- Closes the open front of a pump's carriage and pulls a syringe's plunger back by its disc.
- Datum: y from the syringe's axis, z from the deck.
- Carriage front: y = -46 to +34, z = 2.5 to 37.5. Screw bosses for 2.5 mm countersunk screws at y = -41.5 and +30, z = 6.5 and 32, and at y = 0, z = 6.5.
- Barrels of 6.5 to 42 mm lie in a 90° V with its bottom at z = 14. Plungers are up to 0.9 of the barrel's width, are laid in from above and must pass. Those over 30 mm are cross-ribbed.
- Rod, 6 mm, at y = -18 and screw, 6.35 mm, at y = -30.5, both at z = 15.5, pass through.
- On the front rod, y = +18, z = 15.5, a 16 mm stop collar must pass through to the carriage.
- Load from the disc: 200 N away from the carriage, since the user also pinches the disc against this part by hand.
- Water and ethanol; 3,000 a year.

The plate takes 200 N beside a deep notch, so bending sets its thickness. I use 2 mm stainless, laser cut and blackened. Half the load, 100 N, acts up to 26 mm from the outer screws. Taken as held there alone, the plate sees 2,600 N mm on the 18 mm³ that the countersinks leave, about 145 N/mm². A 1 mm plate would see four times that, far over its proof stress.

The notch starts at z = 14 like the barrel's V, but opens at 80° instead of 90°. A flank then lies 0.91 of the barrel's radius from its axis: the plunger just clears, and the disc has the most metal to pull on. The notch stops widening at 31 mm.

Rod and screw get 7.5 mm holes and the collar an 18 mm one. The five screw holes are countersunk, so nothing stands proud. The middle screw sits right under the notch, where small discs pull.

The model, in OpenSCAD:

```openscad
// Face plate.

$fn = 96;

REAR_Y = -46;
SCREW_Y = -30.5;
ROD_Y = 18;
ROD_Z = 15.5;
EDGE_R = 1.5;
VEE_Z = 14;  // 90 degrees, for barrels 6.5 to 42 across: ISO 7886 syringes to 60 mL, and 140 mL
PUSHER_FRONT = 34;
PUSHER_FOOT = 2.5;
PUSHER_TOP = 37.5;
FACE_T = 2;
NOTCH_W = 31;  // the notch clears a plunger as wide as the barrel's bore
NOTCH_ANGLE = 40;
FACE_SCREWS = [for (y = [-41.5, 30], z = [6.5, 32]) [y, z], [0, 6.5]];
PLATE_TOP = 39.5;
FACE_HOLE = 2.7;
FACE_SINK = 5;
COLLAR_D = 16;
eps = 0.01;

// A rectangle from u[0] to u[1] and from v[0] to v[1].
module span(u, v) {
    translate([u[0], v[0]])
        square([u[1] - u[0], v[1] - v[0]]);
}

module vee(bottom, half_angle) {
    polygon([
        [0, bottom],
        [40 * tan(half_angle), bottom + 40],
        [-40 * tan(half_angle), bottom + 40]
    ]);
}

module pusher_outline() {
    offset(r = EDGE_R)
        offset(delta = -EDGE_R)
            span([REAR_Y, PUSHER_FRONT], [PUSHER_FOOT, PUSHER_TOP]);
}

module face_plate_outline() {
    difference() {
        pusher_outline();
        intersection() {
            vee(VEE_Z, NOTCH_ANGLE);
            span([-NOTCH_W / 2, NOTCH_W / 2], [0, PLATE_TOP]);
        }
        for (y = [-ROD_Y, SCREW_Y])
            translate([y, ROD_Z])
                circle(r = 3.75);
        translate([ROD_Y, ROD_Z])
            circle(r = COLLAR_D / 2 + 1);
    }
}

// A countersunk hole along +z, with its head at z = 0.
module face_screw_hole() {
    translate([0, 0, -eps]) {
        cylinder(h = FACE_T + 2 * eps, d = FACE_HOLE);
        cylinder(h = FACE_SINK / 2 + eps, r1 = FACE_SINK / 2 + eps, r2 = 0);
    }
}

module plate() {
    difference() {
        rotate([90, 0, 90])
            linear_extrude(FACE_T)
                face_plate_outline();
        for (p = FACE_SCREWS)
            translate([0, p[0], p[1]])
                rotate([0, 90, 0])
                    face_screw_hole();
    }
}

plate();
```
